Once a tailstock's M10 centre screw is set, a hand knob must keep it from turning. The knob has an M6 stud 30 mm long, ending in a 4.6 mm dog 3.5 mm long, and presses a brass pad 4.8 mm across and 7 long against the screw from the front. The piece to be designed carries knob and pad. It is shut in between two upright plates 15 mm apart and 60 mm wide, and four M5 tie screws pass through it at ±21.5 mm from the screw's axis, 17 above and 27 below. The plates' foot lies 38 mm below the axis. A user tightens the knob to about 1 N m; 300 pieces a year.

At 1 N m an M6 stud pushes with about 1 / (0.2 x 0.006) = 830 N, all of it on threads in this block. PVC will do if they are long. I tap 19.5 mm, of which the stud fills about 13, so the shear stays below 7 N/mm². Ahead of the thread, the hole goes on at 5 mm to the centre screw's bore and guides the pad.

The block is routed from 15 mm sheet, which is the gap it fills. It is 57 mm wide, 1.5 mm inside the plates at each side, and ends 5 mm above the foot, so that only the plates stand on it. The tie screws have 5.5 mm holes and the centre screw a 10.2 mm one. A notch 28 mm wide is cut into the top between the upper ties. The knob's hole is drilled from the edge in a jig.

The model, in CadQuery:

```python
"""Lock block, drawn lying on its side. The origin is on the centre screw's axis, at one face; x points to the rear, y is the height, and z runs along the axis."""

import cadquery as cq

SIDES = (-1, 1)
PLATE = 15  # rigid PVC sheet of the frame
INSIDE_R = 3.5  # left by the 6 mm router bit
CORE = {3: 2.5, 4: 3.3, 5: 4.2, 6: 5, 8: 6.8, 10: 8.5}
CLEAR = {3: 3.4, 4: 4.5, 5: 5.5, 6: 6.6, 8: 9, 10: 10.2}
FOOT_R = 4
TAIL_BOLT_Y = 21.5
LOW_TIES, HIGH_TIES = ([(s * TAIL_BOLT_Y, z) for s in SIDES] for z in (-27, 17))  # from the centre screw's axis
TAIL_TIES = LOW_TIES + HIGH_TIES
MIDDLE_L, MIDDLE_BOTTOM, MIDDLE_TOP, NOTCH_W, NOTCH_FLOOR = 57, -33, 23, 28, 10
KNOB_THREAD_L = 19.5

half = MIDDLE_L / 2

notch = (
    cq.Workplane("XY", origin=(0, NOTCH_FLOOR, 0))
    .box(NOTCH_W, MIDDLE_TOP - NOTCH_FLOOR, PLATE, centered=(True, False, False))
    .edges("|Z and <Y")
    .fillet(INSIDE_R)
)

block = (
    cq.Workplane("XY", origin=(0, MIDDLE_BOTTOM, 0))
    .box(MIDDLE_L, MIDDLE_TOP - MIDDLE_BOTTOM, PLATE, centered=(True, False, False))
    .edges("|Z")
    .fillet(FOOT_R)
    .cut(notch)
    .faces(">Z")
    .workplane(origin=(0, 0, PLATE))
    .pushPoints(TAIL_TIES)
    .hole(CLEAR[5])
    .faces(">Z")
    .workplane(origin=(0, 0, PLATE))
    .hole(CLEAR[10])
)

knob_side = cq.Workplane("YZ", origin=(-half, 0, PLATE / 2))
block = block.cut(knob_side.circle(CORE[6] / 2).extrude(half))
block = block.cut(knob_side.circle(6 / 2).extrude(KNOB_THREAD_L))

result = block
```
